A servo motor needs a permanent carrier for its rating data, readable from above. It goes on the painted top of the aluminium housing, on a flat strip 46 mm wide between two grooves. Measured from the housing's front edge, the strip is free up to a warning label that starts at 67.6 mm. The surface gets hot in service and is wiped down in dusty halls. The motor is sealed to IP65, so nothing may pierce the housing. Yearly need: 5,000.

Holes for rivets would open a leak path, so the plate is adhesive polyester film, 0.2 mm thick, cut on a steel-rule die. Film also lies flat on the paint and leaves only a low edge for a cloth to catch.

At 36 mm wide it keeps 5 mm from each groove, so its edges are bonded to flat metal even if it is stuck on slightly askew. Its 49 mm length uses the free strip and leaves room before the warning label. The corners have a 2 mm radius, because sharp corners of a label are the first to lift.

The part in CadQuery (millimetres):

```python
"""Rating plate."""

import cadquery as cq

LABEL_T = 0.2
PLATE_L = 49
PLATE_W = 36
PLATE_R = 2

label = (
    cq.Workplane("XY")
    .rect(PLATE_W, PLATE_L)
    .extrude(LABEL_T)
    .edges("|Z")
    .fillet(PLATE_R)
)

result = label
```
